Inside a robot's head, one piece must hold camera, lights, sensors and main board behind a dark visor. Datum: x across from the middle, y up from the floor, z to the rear from the piece's main plane.

- Camera: holes (±11.5,74.5), board at z=5; lens Ø14 forward.
- Two light boards: holes (±29,68.5), (±29,81), z=5. Icons show at (±29,91); infrared lamps at (±29,74.75).
- Main board 60x44: holes (±18,61), (±18,79), (±18,97), z=11.
- Range sensor 13x7x3: centre (0,57), front z=-15.1, 1 mm of it clear.
- Microphone boot Ø5.4x6: (0,97.5), front z=-11.
- Visor's inner face, at x=0: z=-17.9 at y=52, z=-9.9 at y=101.5; it curves to the rear toward its sides. A foam ring, Ø21.4 outside, 15.2 inside, 3 thick, seals lens to visor at 2.1.
- Body: bosses (±41.3,78), z=7.4, reached from above; the opening below is 76 wide.

The load is 7 N in a crash. Light must not stray between lamps and lens. Need: 50,000 yearly.

Everything in the head has to line up with the visor, so one black ABS moulding carries it all. Black also stops stray light.

The base is an upright plate 1.6 mm thick and 74 mm wide, which passes the 76 mm opening. Ribs 4 mm deep stiffen its sides. Bosses behind it end at two heights, 5 and 11 mm, so the main board stands clear behind camera and lights, and the screws of all these boards are driven from the rear.

Three features reach forward. A collar round the lens is cut parallel to the leaning visor, 2.1 mm from it, so the foam is squeezed evenly and shuts out lamp light. A hollow tower holds the range sensor. A socket of 5.15 mm grips the 5.4 mm microphone boot and holds its front on the visor.

The plate doubles as the mask: a heart, a broken ring and two windows of 12 x 7.4 mm for the infrared lamps. An ear at each side rests on the body's boss; side pins in the mould form their holes.

CAD program (FreeCAD, mm):

```python
"""Head frame. The plate behind the visor: x across, y up, z toward the tail. Its openings mask the two icons.."""

import math
import FreeCAD as App
import Part
from FreeCAD import Vector

WALL, THIN, RIB, DRAFT = 1.8, 1.6, 1.3, 0.6
SCREW_D = 2.2
PILOT_D = 1.7
PILOT_L = 6
CLEAR_D = 2.5
BOSS_D = 4.5
SEAM_Z = 24.5
BROW_Z = 108  # the head's half outline at the seam and at the brow, from the nose round to the back
NOSE_LOW = [(-54.5, 0), (-52.4, 22), (-46, 42), (-33, 59), (-15, 66.5), (1, 60), (10, 42), (14.5, 21), (16, 0)]
NOSE_HIGH = [(-41, 0), (-39.3, 20), (-34.3, 38), (-25, 53), (-12, 59.3), (0.8, 54.5), (9.3, 40), (13.6, 21), (15, 0)]
EAR_T = 1.8
LENS_Z = 74.5
RANGE_Z = 57
MIC_Z = 97.5
ICON_Y = 29
ICON_Z = 91
FRAME_X, FRAME_HALF, FRAME_Z, FRAME_EAR, FRAME_EAR_Z = -30.4, 37, (52, 101.5), (-23, 41.3), 78
STAND_OFF, CAMERA_SCREW_Y, LIGHT_SCREWS_Z, NIGHT_Z = 5, 11.5, (68.5, 81), 74.75
NIGHT_WINDOW = (12, 7.4)
HEART, RING_ICON = [(0, -7), (6, 0), (6, 4.2), (3.8, 7), (1.8, 7), (0, 4.6)], (11.5, 6)
VIDEO_OFF = 11
VIDEO_Z = 79
VIDEO_SCREW_Y = 18
VIDEO_SCREWS = [(VIDEO_SCREW_Y, VIDEO_Z + step) for step in (-18, 0, 18)]
SENSOR_X = -45.5
SENSOR_SIZE = (13, 7, 3)
MIC_D = 5.4
MIC_L, MIC_SEAT, MIC_GRIP = 6, 5, 2.5  # the microphone's boot and its socket in the frame, which presses it on the visor round the pinhole
SEAL_D = 21.4
SEAL_GAP = 2.1


def tan(degrees):
    return math.tan(math.radians(degrees))


def rod(d, z0, z1):
    return Part.makeCylinder(d / 2, z1 - z0, Vector(0, 0, z0))


def cross_rod(d, y0, y1, z=0):
    return Part.makeCylinder(d / 2, y1 - y0, Vector(0, y0, z), Vector(0, 1, 0))


def turned(*profile):
    """An (r, z) profile turned about z."""
    points = [Vector(r, 0, z) for r, z in profile]
    face = Part.Face(Part.makePolygon(points + points[:1]))
    return face.revolve(Vector(0, 0, 0), Vector(0, 0, 1), 360)


def post(d, root, tip, draft=DRAFT):
    """A drafted boss or core pin, d across at its tip."""
    return turned((0, root), (d / 2 + abs(tip - root) * tan(draft), root), (d / 2, tip), (0, tip))


def pilot(mouth, way, depth=PILOT_L, d=PILOT_D):
    """A hole with a lead-in, running up (1) or down (-1) from its mouth; a screw's pilot is drafted, a seat is not."""
    taper = tan(0.7) if d < SCREW_D else 0
    return turned((0, mouth), (d / 2 + 0.3, mouth), (d / 2 + 2.5 * taper, mouth + way * 0.4), (d / 2 - (depth - 2.9) * taper, mouth + way * depth), (0, mouth + way * depth))


def rounded(x0, x1, y0, y1, r=0, z=0):
    """A rectangle's outline at a height, with its corners rounded to r."""
    if not r:
        return Part.makePolygon([Vector(x0, y0, z), Vector(x1, y0, z), Vector(x1, y1, z), Vector(x0, y1, z), Vector(x0, y0, z)])
    corners = [(x1 - r, y1 - r, 0), (x0 + r, y1 - r, 90), (x0 + r, y0 + r, 180), (x1 - r, y0 + r, 270)]
    arcs = [Part.makeCircle(r, Vector(x, y, z), Vector(0, 0, 1), a, a + 90) for x, y, a in corners]
    sides = [
        (Vector(x1 - r, y1, z), Vector(x0 + r, y1, z)),
        (Vector(x0, y1 - r, z), Vector(x0, y0 + r, z)),
        (Vector(x0 + r, y0, z), Vector(x1 - r, y0, z)),
        (Vector(x1, y0 + r, z), Vector(x1, y1 - r, z)),
    ]
    edges = []
    for arc, (start, end) in zip(arcs, sides):
        edges += [arc, Part.LineSegment(start, end).toShape()]
    return Part.Wire(edges)


def block(x0, x1, y0, y1, root, tip, r=0, draft=DRAFT):
    """A drafted rib, pad or pocket with these sizes at its tip."""
    grow = abs(tip - root) * tan(draft)
    base = rounded(x0 - grow, x1 + grow, y0 - grow, y1 + grow, r and r + grow, root)
    return Part.makeLoft([base, rounded(x0, x1, y0, y1, r, tip)], True, True)


def edges_at(shape, z):
    """The level edges at a height."""
    return [e for e in shape.Edges if all(abs(p.z - z) < 0.001 for p in e.discretize(4))]


def spline(ring):
    """A closed curve through the points, evenly parametrised."""
    curve = Part.BSplineCurve()
    curve.interpolate(Points=ring, PeriodicFlag=True, Parameters=[float(i) for i in range(len(ring) + 1)])
    return curve.toShape()


def nose_points(inset, z):
    """The head's outline at a height, from the back round the right side, in the robot's axes: x to the rear, y across, z up."""
    t = (z - SEAM_Z) / (BROW_Z - SEAM_Z)
    half = [Vector(a[0] * (1 - t) + b[0] * t, a[1] * (1 - t) + b[1] * t, 0) for a, b in zip(NOSE_LOW, NOSE_HIGH)]
    ring = half[::-1] + [Vector(p.x, -p.y, 0) for p in half[1:-1]]
    curve = spline(ring)
    tangents = [curve.tangentAt(float(i)) for i in range(len(ring))]
    return [p + Vector(-d.y, d.x, 0) * inset for p, d in zip(ring, tangents)]


def nose_wire(inset, z):
    return Part.Wire([spline([p + Vector(0, 0, z) for p in nose_points(inset, z)])])


def nose(inset, z0, z1):
    return Part.makeLoft([nose_wire(inset, z0), nose_wire(inset, z1)], True, True)


def moved(shape, x, y, z=0):
    return shape.translated(Vector(x, y, z))


FRAME = App.Placement(Vector(FRAME_X, 0, 0), App.Rotation(Vector(1, 1, 1), 120))  # the head frame: y is up, z toward the tail

low, high = FRAME_Z
w, h, deep = SENSOR_SIZE
nose_z, ear_z = SENSOR_X - FRAME_X + 1, FRAME_EAR[0] - FRAME_X
bosses = [(s * x, z, top) for s in (-1, 1) for x, z, top in [(CAMERA_SCREW_Y, LENS_Z, STAND_OFF), *((ICON_Y, z, STAND_OFF) for z in LIGHT_SCREWS_Z), *((*p, VIDEO_OFF) for p in VIDEO_SCREWS)]]

collar = moved(post(SEAL_D - 1.6, 0, -16), 0, LENS_Z)
collar = collar.common(nose(WALL + SEAL_GAP, low, high).transformed(FRAME.inverse().toMatrix())).Solids[0]

down = Vector(0, 0, -THIN)
plate = Part.Face(rounded(-FRAME_HALF, FRAME_HALF, low, high, 3)).extrude(down)
bar = Part.Face(rounded(-FRAME_EAR[1] - 3, FRAME_EAR[1] + 3, FRAME_EAR_Z, FRAME_EAR_Z + EAR_T)).extrude(down)
part = plate.fuse(bar).removeSplitter()

ears = [
    block(FRAME_HALF - 1, FRAME_EAR[1] + 2.85, FRAME_EAR_Z + 0.12, FRAME_EAR_Z + EAR_T - 0.12, 0, ear_z + 3.2),
    block(FRAME_HALF - RIB, FRAME_HALF - 0.1, low + 4, high - 4, 0, 4),
]
part = part.multiFuse([
    *ears,
    *(s.mirror(Vector(0, 0, 0), Vector(1, 0, 0)) for s in ears),
    collar,
    moved(post(MIC_D + 2.2, 0, -MIC_SEAT - MIC_GRIP), 0, MIC_Z),
    moved(block(-w / 2 - 1.3, w / 2 + 1.3, -h / 2 - 1.3, h / 2 + 1.3, 0, nose_z, 1), 0, RANGE_Z),
    *(moved(post(BOSS_D, 0, top), x, z) for x, z, top in bosses),
]).removeSplitter().Solids[0]

roots = [e for e in edges_at(part, -THIN) if abs(e.CenterOfMass.x) < SEAL_D / 2 and low + 1 < e.CenterOfMass.y < LENS_Z + 1]
part = part.makeFillet(THIN / 2, roots)

part = part.cut([
    moved(post(16.4, 1, -17), 0, LENS_Z),
    moved(post(MIC_D - 0.25, -MIC_SEAT - MIC_L, -MIC_SEAT), 0, MIC_Z),
    moved(rod(2.8, -MIC_SEAT - 1, 1), 0, MIC_Z),
    moved(block(-w / 2 - 0.1, w / 2 + 0.1, -h / 2 - 0.1, h / 2 + 0.1, nose_z - 1, nose_z + deep - 1), 0, RANGE_Z),
    moved(block(-w / 2 + 1, w / 2 - 1, -h / 2 + 0.8, h / 2 - 0.8, 1, nose_z), 0, RANGE_Z),
    *(moved(pilot(top, -1, max(top - 1, STAND_OFF + THIN + 0.1)), x, z) for x, z, top in bosses),
    *(moved(cross_rod(CLEAR_D, FRAME_EAR_Z - 1, FRAME_EAR_Z + 3), x, 0, ear_z) for x in (-FRAME_EAR[1], FRAME_EAR[1])),
]).removeSplitter()

points = [Vector(x, y, 0) for x, y in [*HEART, *((-x, y) for x, y in HEART[-2:0:-1]), HEART[0]]]
heart = Part.Face(Part.makePolygon(points)).extrude(down)
ring = rod(RING_ICON[0], -THIN, 0).cut(rod(RING_ICON[1], -THIN - 1, 1))
bridge = Part.makeBox(4, 1, THIN + 2, Vector(sum(RING_ICON) / 4 - 2, -0.5, -THIN - 1))
ring = ring.cut([bridge.rotated(Vector(0, 0, 0), Vector(0, 0, 1), angle) for angle in (90, 210, 330)])
night_w, night_h = NIGHT_WINDOW
window = Part.Face(rounded(-night_w / 2, night_w / 2, -night_h / 2, night_h / 2, 2)).extrude(down)
part = part.cut([
    moved(heart, -ICON_Y, ICON_Z),
    *(moved(s, ICON_Y, ICON_Z) for s in ring.Solids),
    moved(window, -ICON_Y, NIGHT_Z),
    moved(window, ICON_Y, NIGHT_Z),
]).removeSplitter()

result = part
Part.show(result)
```
